This shaft carries one drive wheel of a robotic mower and brings it the torque of a gear. Positions run along the axis from the inner end, z = 0.

- Two 6001 bearings (bore 12, width 8) at z = 0 to 8 and z = 27 to 35.
- Steel gear 10 wide at z = 13 to 23, bore 13.96 with one flat 6 from the axis, pushed on from the inner end. A loose spacer fills the space between it and the inner bearing.
- Lip seal for a 12 mm shaft at z = 37 to 42.
- Aluminium wheel hub from z = 45 to 71, bore 12.1 at the mouth and tapering 0.6° per side. From z = 49 the bore has two flats, which close by 0.6° each to 9.08 apart at z = 71. An M6 screw clamps the hub against the end face.
- Peak torque 6 N m. Wheel load 123 N at z = 86.5 at worst.
- Wet grass and fertiliser outside the seal.
- 120,000 a year.

Bending is greatest at the outer bearing: 123 N × 55.5 mm = 6.8 N m, which gives 40 MPa in a 12 mm shaft. So 12 mm can run through bearings, seal and hub. Stainless 303 resists the wet and cuts freely on a lathe.

The gear sits on a 14 mm seat and stops against a 16 mm collar, whose other side locates the outer bearing. One milled flat drives the gear; at 6 N m its edge sees about 140 MPa.

The wheel end tapers with the hub's bore, but is 0.05 mm smaller per side. The end face stops the hub before the taper can wedge, so the hub comes free once its screw is out. Two flats carry the torque there. Like the hub's, they open by 0.6° each toward its mouth, from 9 apart at z = 71 to 9.46 at z = 49, so they bear along their whole length with an even 0.04 mm of room per side. At 6 N m each flat takes over 800 N, or about 40 N per millimetre of its edge. A strip 0.3 mm wide carries that at about 130 MPa, and die-cast aluminium yields near 160. Parallel flats would stand 0.27 mm off the hub's at z = 49 and touch only near z = 71, where the whole force on one corner of each would make the aluminium yield and give the wheel play. The M6 thread is 15 mm deep in a 19 mm drilled hole.

The shaft is turned in two chuckings and milled for its three flats, the wheel's two along a path that slopes by 0.6°. The seal seat, turned to 11.91 mm from z = 36 to 43, then gets hard chrome while the rest is masked. The bearing and seal seats are ground last, because a lip wears on turning marks. That leaves 0.03 mm of chrome at 12 f7, so the outer bearing slides over it on its way to the collar. Bare 303 would be too soft under that lip: it stays below 30 HRC, where a seal in dirt needs at least 45, and grit would groove it until it leaks. Hard chrome has over 60 HRC, at the price of a plating step on each shaft.

The part in CadQuery (millimetres):

```python
"""Spindle. Its inner end lies at z = 133 here; take off 133 to get the brief's positions."""

from math import radians, tan
import cadquery as cq

STAGE_2 = (146, 156)
BEARING_Z = (133, 160)
HUB_Z = 178
SPINDLE_END = 204
SPINDLE_D, GEAR_SEAT_D, GEAR_FLAT, WHEEL_FLAT, COLLAR_D, HUB_TAPER = 12, 14, 6, 4.5, 16, 0.6

SPINDLE = [(SPINDLE_D / 2 - 0.5, BEARING_Z[0]), (SPINDLE_D / 2, BEARING_Z[0] + 0.5), (SPINDLE_D / 2, BEARING_Z[0] + 8), (GEAR_SEAT_D / 2 - 0.3, BEARING_Z[0] + 8),
           (GEAR_SEAT_D / 2, BEARING_Z[0] + 8.3), (GEAR_SEAT_D / 2, STAGE_2[1]), (COLLAR_D / 2, STAGE_2[1]), (COLLAR_D / 2, BEARING_Z[1]), (SPINDLE_D / 2, BEARING_Z[1]),
           (SPINDLE_D / 2, HUB_Z), (SPINDLE_D / 2 - (SPINDLE_END - 0.6 - HUB_Z) * tan(radians(HUB_TAPER)), SPINDLE_END - 0.6), (SPINDLE_D / 2 - 0.9, SPINDLE_END)]
WHEEL_FLAT_Z, HUB_THREAD, HUB_DRILL = HUB_Z + 4, 15, 19


def wheel_flat_x(z):
    return WHEEL_FLAT + (SPINDLE_END - z) * tan(radians(HUB_TAPER))


# the seal seat, z = 169 to 176, is hard chrome ground to 12 f7, drawn at its nominal size
spindle = (
    cq.Workplane("XZ")
    .polyline([(0, BEARING_Z[0]), *SPINDLE, (0, SPINDLE_END)])
    .close()
    .revolve(360, (0, 0, 0), (0, 1, 0))
)

gear_flat = (
    cq.Workplane("XY")
    .box(10, 20, STAGE_2[1] - BEARING_Z[0] - 8, centered=(False, True, False))
    .translate((GEAR_FLAT, 0, BEARING_Z[0] + 8))
)

# the wheel's flats taper with those in the hub
wheel_flat = (
    cq.Workplane("XZ")
    .polyline([
        (wheel_flat_x(WHEEL_FLAT_Z), WHEEL_FLAT_Z),
        (WHEEL_FLAT + 10, WHEEL_FLAT_Z),
        (WHEEL_FLAT + 10, SPINDLE_END + 1),
        (wheel_flat_x(SPINDLE_END + 1), SPINDLE_END + 1),
    ])
    .close()
    .extrude(10, both=True)
)
spindle = spindle.cut(gear_flat).cut(wheel_flat).cut(wheel_flat.mirror("YZ"))

result = (
    spindle
    .faces(">Z").workplane(origin=(0, 0, SPINDLE_END)).hole(6, HUB_THREAD)
    .faces(">Z").workplane(origin=(0, 0, SPINDLE_END)).hole(5, HUB_DRILL)
)
```
